Design the hollow pivot on which one side of a robot arm's shoulder or elbow joint turns; each arm has two, so 800 are needed a year. It sits in a 92 mm bore, 12 mm deep, against a face with six M5 threads on an 83 mm circle. Measured outward from that face, a 65 x 75 x 8 mm lip seal runs at 14 to 22 mm and a 60 x 78 x 10 mm ball bearing stands at 23.5 to 33.5 mm, its outer ring pressed and its inner ring free to slide. A fixed 48 mm cable bush passes through the middle. A drive stalled on its end stop loads the bearing with up to 8 kN, a runaway with about 22 kN for an instant, and washing water reaches the seal.

Seal, bearing and locating bore must share one axis, so bearing seat, seal land and pilot are turned in one chucking and then ground. The steel is C45: the seal's land can be hardened, and nickel protects it from the water.

A flange 6 mm thick and 91.97 mm across centres the part in its bore and takes six M5 screws. The 65 mm land follows, up to 22.5 mm. The seal, already pressed into the arm, is pushed over its outer end from the bearing seat, and a plain 0.5 mm chamfer there would start at 64 mm, too steep and short for the lips, which could be cut and then leak. So the land's last 2 mm are a taper at 30° to the axis, down to 62.7 mm. Its edges are polished and rounded to 1 mm, so that the lips are met from 61.5 mm; the main lip runs at about 19.6 mm, 0.6 mm clear of the rounding. The bearing seat is 59.98 mm, so the inner ring slides, and it starts 1 mm before the ring to give it room.

The 50 mm bore clears the cable bush by 1 mm all round and leaves a 5 mm wall under the bearing. At the flange's root, 8 kN on a lever of 22.5 mm gives 180 N m / 17,500 mm³ = 10 MPa, and the runaway 28 MPa.

The part in CadQuery (millimetres):

```python
"""Arm journal."""

import math
import cadquery as cq

LEAD_IN = 0.5
PILOT_PLAY = 0.03
RING_PLAY, RING_FLOAT = 0.02, 1  # of a sliding inner ring: g6, and its room along the journal
CLEARANCE = {2.5: 2.9, 3: 3.4, 4: 4.5, 5: 5.5, 6: 6.6, 10: 11}
JOURNAL_SEAL = (65, 75, 8)
ARM_BEARING = (60, 78, 10)
JOURNAL_D = 92
JOURNAL_T = 6
JOURNAL_BORE = 50
JOURNAL_PCD = 83
JOURNAL_Y = -50
SUPPORT_RIM = -84
BEARING_SUNK = 0.5
JOURNAL_TAPER = (2, 30, 1)  # leads the seal's lips onto their land: long, degrees to the axis, radius of its edges, which are polished
JOURNAL_LENGTH = JOURNAL_Y - SUPPORT_RIM - BEARING_SUNK


def lean(length, degrees):
    return length * math.tan(math.radians(degrees))


def pilot(d, play=PILOT_PLAY):
    return d - play


JOURNAL_STEP = JOURNAL_LENGTH - ARM_BEARING[2] - RING_FLOAT

flange_r = pilot(JOURNAL_D) / 2
land_r = JOURNAL_SEAL[0] / 2
ring_r = pilot(ARM_BEARING[0], RING_PLAY) / 2
bore_r = JOURNAL_BORE / 2

# Half section as (radius, z). Outer corners get a lead-in
JOURNAL = [
    (flange_r - LEAD_IN, 0),
    (flange_r, LEAD_IN),
    (flange_r, JOURNAL_T - LEAD_IN),
    (flange_r - LEAD_IN, JOURNAL_T),
    (land_r, JOURNAL_T),
    # The taper takes the place of the lead-in at the land's outer end
    (land_r, JOURNAL_STEP - JOURNAL_TAPER[0]),
    (land_r - lean(*JOURNAL_TAPER[:2]), JOURNAL_STEP),
    (ring_r, JOURNAL_STEP),
    (ring_r, JOURNAL_LENGTH - LEAD_IN),
    (ring_r - LEAD_IN, JOURNAL_LENGTH),
    (bore_r + LEAD_IN, JOURNAL_LENGTH),
    (bore_r, JOURNAL_LENGTH - LEAD_IN),
    (bore_r, LEAD_IN),
    (bore_r + LEAD_IN, 0),
]

screws = (
    cq.Workplane("XY")
    .polarArray(JOURNAL_PCD / 2, 30, 360, 6)
    .circle(CLEARANCE[5] / 2)
    .extrude(JOURNAL_T)
)

journal = (
    cq.Workplane("XZ")
    .polyline(JOURNAL)
    .close()
    .revolve(360, (0, 0, 0), (0, 1, 0))
    .cut(screws)
)

taper = max(journal.faces("%CONE").vals(), key=lambda f: f.Area())
taper_edges = [e for e in taper.Edges() if e.geomType() == "CIRCLE"]

result = journal.newObject(taper_edges).fillet(JOURNAL_TAPER[2])
```
